A toy robot's leg has a brace from hip to shin that should look like a small hydraulic cylinder. It is split lengthwise; you have the half that receives the screw, a 2.2 × 6.

Distances run along the brace from the hip's centre. The hip is a hollow dome with its wall between 24.2 and 26 mm and a 5.5 mm hole for the brace; the dome is also in halves and closes round it. The shin is hollow and in halves too. It holds the other end at 91.7 mm on a 4.5 mm post in its hollow, which is 10 mm high there; the brace enters through a slot in the shin's wall, 3.3 mm wide and 5.2 mm high. In walking the whole brace is pulled with up to 16 N. It is used indoors, and we need 1.2 million of these halves a year.

The pull is small, so looks and moulding govern. A half-round ABS piece leaves a plain two-part mould without slides, which a full round with these steps and a flat eye would make awkward.

At the hip an 8 mm collar sits inside the dome, behind the 5.5 mm hole, and takes the pull with no fastener. A 5.4 mm rod passes the wall and runs into a stepped barrel up to 10 mm thick, which gives the cylinder's look.

At the shin the half ends in a tongue 1.6 mm thick and 4.8 mm wide with a 7.6 mm eye round the post. Its section beside the 4.7 mm hole is 2.9 × 1.6 = 4.6 mm², so half the pull, 8 N, makes under 2 MPa.

The screw's pilot hole is in the barrel, 58 mm from the hip, where there is most depth. Two slots beside it hollow the thick part from the flat side, where they don't show. The half is only 5 mm deep there, and a 5.2 mm pilot hole would open on the round side as a 1.7 mm hole. So it stops at 4 mm, which leaves 1 mm of skin. With its head seated 1.6 mm above the joint the screw would enter 4.4 mm and strike the hole's floor, so the other half's designer is asked to raise that seat to 2.4 mm. The screw then enters 3.6 mm, and its head, 1.8 mm high, still lies below the barrel's surface.

The part in CadQuery (millimetres):

```python
"""Strut far."""

import math
import cadquery as cq

DRAFT = 1.0
SMALL_PILOT = 1.75  # holes for 2.2 mm tapping screws
HIP_Z = 93
KNEE, FOOT_TIP = (70, 16), (95, -HIP_Z)
WEB_HALF = 1.6
STRUT_AT = 57
STRUT = [(22.2, 4), (23.6, 4), (23.6, 2.7), (42, 2.7), (42, 3.5), (48, 3.5), (48, 4.6), (50, 4.6), (50, 3.9), (51.5, 3.9), (52.5, 5), (64, 5), (66, 3.2), (70, 3.2), (70, 3.9), (73, 3.9), (73, 3.1), (78.4, 3.1)]  # from the hip, radius
STRUT_SCREW_AT = 58


def polar(r, angle, about=(0, 0)):
    return about[0] + r * math.cos(math.radians(angle)), about[1] + r * math.sin(math.radians(angle))


def bearing(a, b):
    """The direction from a to b, in degrees."""
    return math.degrees(math.atan2(b[1] - a[1], b[0] - a[0]))


def lean(height, draft=DRAFT):
    return abs(height) * math.tan(math.radians(draft))


def pilot(at, d, z0, z1):
    """The drafted hole in which a tapping screw cuts its thread, with a lead-in at its mouth z0."""
    way, r = math.copysign(1, z1 - z0), d / 2 + 0.04
    return (
        cq.Workplane("XZ", origin=(*at, 0))
        .polyline([(0, z0 - way * 0.3), (r + 0.3, z0 - way * 0.3), (r + 0.3, z0), (r, z0 + way * 0.4), (r - lean(z1 - z0, 0.6), z1), (0, z1)])
        .close()
        .revolve(360, (0, 0), (0, 1))
    )


SHIN_WAY = bearing(KNEE, FOOT_TIP)
STRUT_EYE = polar(STRUT_AT, SHIN_WAY, KNEE)
STRUT_LONG = math.hypot(*STRUT_EYE)


def strut_half():
    """The imitation cylinder that braces the shin; x runs from the hip."""
    strut = (
        cq.Workplane("XY")
        .polyline([(STRUT[0][0], 0), *STRUT, (STRUT[-1][0], 0)])
        .close()
        .revolve(180, (0, 0), (1, 0))
    )

    web_start = STRUT[-1][0] - 1
    web = (
        cq.Workplane("XY")
        .center((web_start + STRUT_LONG) / 2, 0)
        .rect(STRUT_LONG - web_start, 4.8)
        .extrude(WEB_HALF, taper=DRAFT)
    )
    eye = cq.Workplane("XY").center(STRUT_LONG, 0).circle(7.6 / 2).extrude(WEB_HALF, taper=DRAFT)
    eye_hole = cq.Workplane("XY", origin=(STRUT_LONG, 0, -1)).circle(4.7 / 2).extrude(4)
    pockets = (
        cq.Workplane("XY")
        .pushPoints([(STRUT_SCREW_AT + way * 4.2, 0) for way in (1, -1)])
        .rect(2, 5.2)
        .extrude(2.4, taper=5)
    )

    strut = strut.union(web).union(eye).cut(eye_hole).cut(pockets)
    strut = strut.cut(pilot((STRUT_SCREW_AT, 0), SMALL_PILOT, 0, 4))  # leaves 1 mm of skin on the round side
    return strut.mirror("XY")


result = strut_half()
```
